Two small gear motors turn two valve spools in a knee damper, and this part must hold the motors in line with the spools, keep the valve sleeves down and stop them turning against a peak of 0.035 N m. It lies in a dry pocket 12.8 x 33 mm with 4.1 corners; from the pocket's floor and centre, the 9.98 mm sleeves stand 9 either way along its length and 1 mm high, each with a key on its rear edge, 2.45 wide and 1.2 higher, and an M3 thread is in the middle. The motors, 10 x 12 and 26.5 tall, have 3.98 mm pilots, M1.6 threads 2 deep at 4.5 either side of the shaft along the pocket, and shafts 5.5 long for sockets that end 1.8 below the floor; a gasket closes the pocket at 31.2, and 1,200 are wanted yearly.

The shafts set the thickness: under 3.7 mm they would hit the ends of their sockets, and over 4.7 the motors would touch the gasket. I choose 4 mm.

What matters is that motor and spool share an axis. So each 4 mm pilot hole is reamed in line with a 10 mm recess that fits over the sleeve. The recess is 1 mm deep, as high as the sleeve stands, so the plate holds it down. A 2.5 mm slot, open to the rear edge, takes the key and stops the sleeve turning.

The motor screws come from below, with their heads sunk 2.5 mm. The remaining 1.5 mm leaves an M1.6 x 3 screw 1.5 mm of thread in the motor. One M3 screw between the motors holds the whole drive, which lifts out as a unit. The plate is milled from 6061-T6, with 0.15 mm of play all round in the pocket.

CAD program (OpenSCAD, mm):

```openscad
/*
Motor plate.

z = 0 is the pocket's floor, x runs to the rear and y along the pocket, whose centre lies at x = 21, y = 0.
POCKET_Z and SLEEVE_TOP are heights in the damper, from another zero; only their difference counts here.
*/

$fn = 96;

VALVE_X = 21;
VALVE_Y = 9;
VALVE_D = 10;
POCKET = [12.8, 33];
POCKET_R = 4.1;
POCKET_Z = 78;
SLEEVE_TOP = 79;
KEY_SLOT = [2.5, 2.7, 1.4];  // width, start from the valve's axis, depth
MOTOR_SCREWS = 9;
MOTOR_PILOT = 4;
MOTOR_PLATE_T = 4;
MOTOR_SEAT = 2.5;
PLATE_PLAY = 0.15;
SIDES = [-1, 1];
CLEAR_M1_6 = 1.8;
CLEAR_M3 = 3.4;
COUNTERBORE_M1_6 = 3.5;

PLATE_RECESS = SLEEVE_TOP - POCKET_Z;
EPS = 0.01;
THROUGH = MOTOR_PLATE_T + EPS;

// Hole from the pocket's floor up to the given height.
module bore(d, height) {
    translate([0, 0, -EPS])
        cylinder(d = d, h = height + EPS);
}

module rounded(length, width, r, x = 0) {
    translate([x, 0])
        offset(r = r)
            square([length - 2 * r, width - 2 * r], center = true);
}

module motor_pocket(more = 0) {
    rounded(POCKET[0] + 2 * more, POCKET[1] + 2 * more, POCKET_R + more, VALVE_X);
}

module key_slot() {
    rounded(POCKET[0] / 2, KEY_SLOT[0], 0.8, KEY_SLOT[1] + POCKET[0] / 4);
}

module plate() {
    difference() {
        linear_extrude(MOTOR_PLATE_T)
            motor_pocket(-PLATE_PLAY);

        for (s = SIDES)
            translate([VALVE_X, s * VALVE_Y, 0]) {
                bore(MOTOR_PILOT, THROUGH);  // reamed in line with the sleeve's seat
                bore(VALVE_D, PLATE_RECESS);

                translate([0, 0, -EPS])
                    linear_extrude(PLATE_RECESS + KEY_SLOT[2] + EPS)
                        key_slot();

                for (end = SIDES)
                    translate([0, end * MOTOR_SCREWS / 2, 0]) {
                        bore(CLEAR_M1_6, THROUGH);
                        bore(COUNTERBORE_M1_6, MOTOR_SEAT);
                    }
            }

        translate([VALVE_X, 0, 0])
            bore(CLEAR_M3, THROUGH);
    }
}

plate();
```
